The calf cuff of a walking exoskeleton pushes on the patient's leg through two metal bands. Each band needs a soft pad in both of its rear corners.

- A band is 38 mm high and 158 mm wide inside. Its corners turn through 90° with an inner radius of 40 mm, and the flat back between them is 78 mm long.
- The pad is bonded into the corner, with its middle 6 mm above the band's. A cloth flap, 36 mm wide, is sewn to its front end.
- At peak knee torque, 98 Nm, the cuff pushes with about 620 N, some 158 mm below the knee. Four pads share it.
- The skin under it gets warm and damp in an hour's training, and the band's edges must not be felt.
- Calves measure 310 to 390 mm round.
- 320 pads a year, all alike.

Each pad's share is about 155 N. I make it 56 mm high, well over the band's 38, so that foam stands 15 mm above the upper metal edge and 3 mm below the lower one. Only the five slots cross the upper edge, by 7 mm, which lets damp air out. Along the curve the pad is 100 mm long, about 46 cm² less its slots and round corners. The leg doesn't use all of that: a calf is 99 to 124 mm across and the padded cuff 146, so it lies on the flat back and hardly touches the corners.

The pad's tail therefore covers half the flat back, 39 mm, and ends in square corners, so that two pads meet in the middle. Tails of 12 mm would leave 54 mm of bare band between them and stand 6 mm proud of it, but a round calf dips 6.2 to 8 mm there, so it would rest on the metal and feel its edges. Slots in the corner air hardly any skin, so the tail has two as well. Even if the leg flattens over the whole back, 78 × 38 mm less four slots or about 24 cm², a band's 310 N press on it with at least 13 N/cm².

The foam is 6 mm thick. Bent hot to an inner radius of 34 mm, it fills the band's 40 mm corner without creasing. The 39 mm tail lies on the flat back, and the front end runs 3 mm past the bend to meet the flap.

Three slots, 40 × 4.4 mm, help the foam to bend; two more in the tail let the skin breathe. The front corners are rounded by 16 mm so that they don't lift.

With 320 a year of one outline, a steel-rule die is worth having: it cuts outline and slots in one stroke. The pad is symmetrical about its middle line, so the same piece fits left and right corners.

CAD program (build123d, mm):

```python
"""Calf pad."""

import math
from collections import namedtuple
from itertools import accumulate
from build123d import *

CALF_R = 40
PAD_T = 6


def sin(angle):
    return math.sin(math.radians(angle))


def cos(angle):
    return math.cos(math.radians(angle))


def outline(corners, plane=Plane.XY):
    """A face from corners (x, y) or (x, y, r): r above 0 is a radius, below 0 a chamfer."""
    spots, edges, ends = [Vector(c[0], c[1]) for c in corners], [], []
    for k, corner in enumerate(corners):
        at, r = spots[k], corner[2] if len(corner) > 2 else 0
        back, on = (spots[k - 1] - at).normalized(), (spots[(k + 1) % len(spots)] - at).normalized()
        half = math.radians(back.get_angle(on)) / 2
        run = r / math.tan(half) if r > 0 else -r
        ends.append((at + back * run, at + on * run))
        if r > 0:
            edges.append(Edge.make_three_point_arc(ends[-1][0], at + (back + on).normalized() * (r / math.sin(half) - r), ends[-1][1]))
        elif r < 0:
            edges.append(Edge.make_line(*ends[-1]))
    edges += [Edge.make_line(a[1], b[0]) for a, b in zip(ends, ends[1:] + ends[:1]) if (a[1] - b[0]).length > 1e-6]
    face = Face(Wire(edges))
    return plane * (face if face.normal_at().Z > 0 else -face)


Bend = namedtuple("Bend", "at heading angle radius")
Strip = namedtuple("Strip", "t bends marks")


def k_factor(radius, t):
    return 0.38 if radius <= t else 0.43 if radius <= 3 * t else 0.5


def allowance(angle, radius, t):
    return math.radians(abs(angle)) * (radius + k_factor(radius, t) * t)


def strip(t, *steps):
    """Straight lengths and bends (angle, inner radius) in turn along X; marks are the flat lengths after each."""
    marks = list(accumulate(allowance(*step, t) if isinstance(step, tuple) else step for step in steps))
    return Strip(t, [Bend((marks[k - 1], 0), 0, *step) for k, step in enumerate(steps) if isinstance(step, tuple)], marks)


def bend_moves(t, bends):
    """Where the flat lies before the first bend and after each."""
    places = [Location()]
    for bend in bends:
        line, pivot = Pos(*bend.at) * Rot(0, 0, bend.heading), t + bend.radius if bend.angle > 0 else -bend.radius
        places.append(places[-1] * line * Pos(0, 0, pivot) * Rot(0, -bend.angle, 0) * Pos(-allowance(bend.angle, bend.radius, t), 0, -pivot) * line.inverse())
    return places


def between(faces, x0, x1):
    """What lies of flat faces between two values of X."""
    band = outline([(x0, -2000), (x1, -2000), (x1, 2000), (x0, 2000)])
    return [piece for face in faces for found in face.intersect(band) or [] for piece in found.faces()]


def curled(faces, t, bend):
    """The solids that the flat becomes within one bend, which begins at X = 0."""
    length, up = allowance(bend.angle, bend.radius, t), math.copysign(1, bend.angle)
    pivot, solids = t + bend.radius if up > 0 else -bend.radius, []

    def spot(p, z):
        turn = bend.angle * p.X / length
        return Vector((pivot - z) * sin(turn), p.Y, pivot - (pivot - z) * cos(turn))

    def wall(edge):
        count = 2 + int(edge.length / 4) + 6 * (edge.geom_type != GeomType.LINE)
        rails = [[spot(edge @ (k / count), z) for k in range(count + 1)] for z in (-0.5, t + 0.5)]
        return Face.make_surface_from_curves(*[Edge.make_spline(rail, parameters=list(range(count + 1))) for rail in rails])

    def ring(y0, y1):
        return Solid.revolve(outline([(y0, 0), (y1, 0), (y1, t), (y0, t)], Plane.YZ), abs(bend.angle), Axis((0, 0, pivot), (0, -up, 0)))

    for face in between(faces, -0.5, length + 0.5):
        box = face.bounding_box()
        if abs(face.area - (length + 1) * box.size.Y) < 1e-3:
            solids.append(ring(box.min.Y, box.max.Y))
            continue
        parts = [ring(box.min.Y - 2, box.max.Y + 2)]
        inside = []
        for patch in between([face], 0, length):
            points, triangles = patch.tessellate(0.2)
            a, b, c = max(([points[k] for k in corners] for corners in triangles), key=lambda q: (q[1] - q[0]).cross(q[2] - q[0]).length)
            inside.append(spot((a + b + c) / 3, t / 2))
        edges = [edge for edge in face.edges() if -0.499 < (edge @ 0.5).X < length + 0.499]
        for wire in Wire.combine(edges, 1e-5):
            halves = [e for edge in wire.edges() for e in ([edge.trim(0, 0.5), edge.trim(0.5, 1)] if edge.is_closed else [edge])]
            knife = Shell([wall(edge) for edge in halves])
            parts = [q for part in parts for q in part.split(knife, Keep.ALL) if any(q.is_inside(p) for p in inside)]
        solids += parts
    return solids


def folded(flat, t, bends):
    """A flat blank, with its underside on XY, bent one bend after the other."""
    faces, solids, places = list(flat.faces()), [], bend_moves(t, bends)
    for bend, place in zip(bends, places):
        line = Pos(*bend.at) * Rot(0, 0, bend.heading)
        faces = [line.inverse() * face for face in faces]
        solids += [place * line * solid for solid in [Solid.extrude(face, (0, 0, t)) for face in between(faces, -2000, 0)] + curled(faces, t, bend)]
        faces = [line * face for face in between(faces, allowance(bend.angle, bend.radius, t), 2000)]
    solids += [places[-1] * Solid.extrude(face, (0, 0, t)) for face in faces]
    return solids[0].fuse(*solids[1:], tol=1e-4) if len(solids) > 1 else solids[0]


PAD_LEAD = 39  # half the band's flat back, so that two pads meet in its middle
PAD_FORM = strip(PAD_T, PAD_LEAD, (90, CALF_R - PAD_T), 3)


def flat_calf_pad():
    end = PAD_FORM.marks[-1]
    with BuildSketch() as flat:
        add(outline([(0, -28), (end, -28, 16), (end, 28, 16), (0, 28)]))
        with Locations((end - 54, 0)), GridLocations(17, 0, 5, 1):  # two in the tail, three in the bend, clear of the flap's seam
            SlotOverall(40, 4.4, rotation=90, mode=Mode.SUBTRACT)
    return flat.sketch


def spot(frame, *at):
    return [round(v, 3) for v in (frame * Pos(*at)).position]


flat = flat_calf_pad()
form = PAD_FORM

blank = folded(flat, form.t, form.bends)
with BuildPart() as piece:
    add(blank)

result = piece.part
```
